- Guards a motor's shaft end and key against knocks in transit. The fitter pulls it off by hand and throws it away.
- Shaft end: 14 mm across, 30 long from its shoulder to the tip.
- Key: 5 wide, from 2.5 to 27.5 off the shoulder, its top 9 from the axis.
- Behind the shoulder the shaft grows to 14.95. Around it the motor's flange has a recess 5 deep, 38 across at its floor.
- It must stay on when the motor is tipped or shaken.
- 30,000 a year, at next to no cost.

A throwaway guard that grips by itself wants a soft, cheap plastic, so this is one injection moulding in LDPE with 1.5 mm walls, which thicken in the flare to a rim 3 mm wide.

The bore is 13.8 mm at the closed end and widens at 0.6 degrees. It is therefore tight only over about the last 9 mm of the shaft, enough to stay on yet easy to pull, and the same taper frees it from the mould's core.

A ridge along one side, 9 mm wide outside and 6 inside, covers the key with 1.5 mm to spare above it, so a blow does not land straight on the key. The mouth flares to 29 mm across and reaches 2.5 past the shoulder into the flange's recess. It covers the shoulder's edge and gives the fingers a rim to pull on.

The part in build123d (millimetres):

```python
"""Shaft cap."""

import math
from build123d import *

DRAFT = 1.5  # degrees, only pad's default; the ridge is given its own 0.6
END_D, END_L = 14, 30
CAP_WALL, CAP_TIGHT, CAP_RIDGE_W, CAP_RIDGE_TOP, CAP_FLARE_R, CAP_MOUTH = 1.5, 0.2, 9, 12, 14.5, 2.5


def slope(length, angle):
    return length * math.tan(math.radians(angle))


def pad(long, wide, high, r=0.8, lean=DRAFT):
    """A drafted block with its top, of the given size, on z = 0."""
    with BuildPart() as block:
        with BuildSketch():
            RectangleRounded(long, wide, r)
        extrude(amount=-high)
        draft(block.faces().filter_by(Plane.XY, reverse=True), Plane.XY, lean)
    return block.part


def turned(*points, rounds=()):
    """A body of revolution about z from (r, z) corners; rounds are (radius, numbers of corners)."""
    with BuildPart() as body:
        with BuildSketch(Plane.XZ) as section:
            Polygon(*points, align=None)
            for radius, corners in rounds:
                fillet([section.vertices().sort_by_distance((*points[k], 0))[0] for k in corners], radius)
        revolve(axis=Axis.Z)
    return body.part


def cap_form(inset):
    """The cap's outside, or its room, with the ridge over the key."""
    r, tip = (END_D - CAP_TIGHT) / 2 + CAP_WALL - inset, -END_L - CAP_WALL + inset
    wide = r + slope(END_L - 3, 0.6)
    with BuildPart() as form:
        add(turned((0, tip), (r, tip), (wide, -3 + 0.4 * inset), (CAP_FLARE_R - 2 * inset, CAP_MOUTH - 1.2 + 0.8 * inset), *[(CAP_FLARE_R, CAP_MOUTH)] * (not inset), (0, CAP_MOUTH),
                   rounds=[(2 + inset, (2,)), (1.5 - 0.8 * inset, (1,))]))
        with Locations(Location((0, CAP_RIDGE_TOP / 2, tip), (180, 0, 0))):
            add(pad(CAP_RIDGE_W - 2 * inset, CAP_RIDGE_TOP - 2 * inset, CAP_MOUTH - tip, r=2.3 - inset, lean=0.6))
    return form.part


with BuildPart() as cap:
    add(cap_form(0))
    add(cap_form(CAP_WALL), mode=Mode.SUBTRACT)

result = cap.part
```
